Please design the last gear of an actuator, the one that turns its lead screw.

The screw's end comes up through a 608 ball bearing (bore 8 mm, inner ring about 12.5 mm outside). Above the bearing it has a 6 mm square, 7 mm long, then an M6 thread for a nut. That nut must clamp the gear against the bearing's inner ring, which holds the screw endways. The bearing lies 3 mm below the top of the gear plate, in a 22 mm bore, under a retaining ring whose lugs reach in to 7.4 mm from the centre.

The driving pinion has 12 teeth, module 0.7, 20°, shift +0.35, on a centre 15.4 mm away. Its teeth start 0.8 mm above the plate and are 11 mm long.

Torque: 0.38 N m both ways at 207 rpm, in grease. Quantity: 1,200 a year.

This gear is also a spacer, so it gets a hub. The hub is 11 mm in diameter: it presses on the bearing's inner ring alone and passes inside the retaining ring's lugs. It is 4 mm long, which lifts the teeth 1 mm clear of the plate. They are 23.3 mm across, wider than the 22 mm bore, so with a hub under 3 mm they would hit the plate.

The teeth follow from the centre distance: 32, with a shift of -0.35 to balance the pinion's. The force on them is 0.38 N m / 11.2 mm = 34 N, light work for a 5 mm face in C45.

A 6.04 mm square is broached right through, so the screw's flats drive the gear and the nut only clamps. Hub and teeth together are 9 mm long, 2 mm more than the square, so the nut bears on the gear before it reaches the square's end. The blank is turned, hobbed and phosphated.

CAD program (build123d, mm):

```python
"""Output gear. z = 0 is the hub's face on the bearing, 3 mm below the top of the gear plate."""

import math
from build123d import *

SQUARE = 6
WHEEL = (0.7, 32, -0.35)
BACKLASH = 0.05
FACE = 5
OUTPUT_HUB = 11
OUTPUT_HUB_L = 4
UP = (Align.CENTER, Align.CENTER, Align.MIN)


def turned(x, z, angle):
    """A point of the tooth outline, turned about the gear's centre by an angle in degrees; positive is anticlockwise."""
    a = math.radians(angle)
    return x * math.cos(a) - z * math.sin(a), x * math.sin(a) + z * math.cos(a)


def tip_diameter(gear):
    module, count, shift = gear
    return module * (count + 2 + 2 * shift)


def teeth(gear):
    """An involute gear of 20 degrees, with a tooth on +x."""
    module, count, shift = gear
    pitch, pressure, tip = module * count / 2, math.radians(20), tip_diameter(gear) / 2
    base, root = pitch * math.cos(pressure), tip - 2.25 * module
    involute = lambda a: math.tan(a) - a
    half = lambda r: (module * (math.pi / 2 + 2 * shift * math.tan(pressure)) - BACKLASH) / (2 * pitch) + involute(pressure) - involute(math.acos(min(base / r, 1)))
    start = max(base, root)
    with BuildSketch() as wheel:
        with BuildLine():
            for k in range(count):
                at = lambda r, side, k=k: turned(r, 0, math.degrees(side * half(r)) + 360 * k / count)
                for side in (-1, 1):
                    ThreePointArc(*[at(r, side) for r in (start, 0.6 * start + 0.4 * tip, tip)])
                    if root < start:
                        Line(at(root, side), at(start, side))
                Line(at(tip, -1), at(tip, 1))
                Line(at(root, 1), at(root, -1, k + 1))
        make_face()
    return wheel.sketch


with BuildPart() as gear:
    Cylinder(OUTPUT_HUB / 2, OUTPUT_HUB_L, align=UP)
    extrude(Plane.XY.offset(OUTPUT_HUB_L) * teeth(WHEEL), FACE, dir=(0, 0, 1))
    Box(SQUARE + 0.04, SQUARE + 0.04, 30, mode=Mode.SUBTRACT)

result = gear.part
```
